A small motor's angle sensor reads a round magnet, 6 mm across and 2.5 mm thick, which this part must carry on the end of the rotor shaft. From the shaft's last shoulder a stub 3.02 mm across stands out by 2.1 mm. A steel shield with a 9 mm hole surrounds the first 0.2 mm. The circuit board lies 7 mm behind the shoulder; its sensor stands about 0.7 mm proud of it toward the magnet and wants 1 to 2 mm of air. The shaft turns at 4,900 rpm, and nothing here may bend the magnet's field. 4,000 a year.

The field must reach the sensor undisturbed, which rules out steel. Brass C360 isn't magnetic and turns quickly. Bore and pocket are cut in one chucking, so the magnet runs true to the shaft.

The length follows from the sensor: 4.8 mm puts the magnet's face 2.2 mm from the board, or about 1.5 mm from the sensor. The pocket is 2.5 mm deep, so the magnet ends flush, and 6.04 mm wide, which leaves a film for adhesive.

The 3 mm bore presses onto the stub with 0.02 mm of grip. It is 2.3 mm long, so the stub ends 0.2 mm short of the magnet and can't push it out. At 8 mm outside, the holder clears the shield by 0.5 mm all round and keeps a wall of 1 mm round the magnet.

CAD program (CadQuery, mm):

```python
"""Magnet holder."""

import cadquery as cq

SLIP = 0.04  # room for adhesive, added to the magnet's diameter
STUB_D = 3
HOLDER_D = 8
HOLDER_L = 4.8
MAGNET_D = 6
MAGNET_T = 2.5

holder = (
    cq.Workplane("XY")
    .circle(HOLDER_D / 2)
    .extrude(HOLDER_L)
    .faces(">Z")
    .workplane()
    .cboreHole(STUB_D, MAGNET_D + SLIP, MAGNET_T)
    .faces("<Z or >Z")
    .edges()
    .chamfer(0.2)
)

result = holder
```
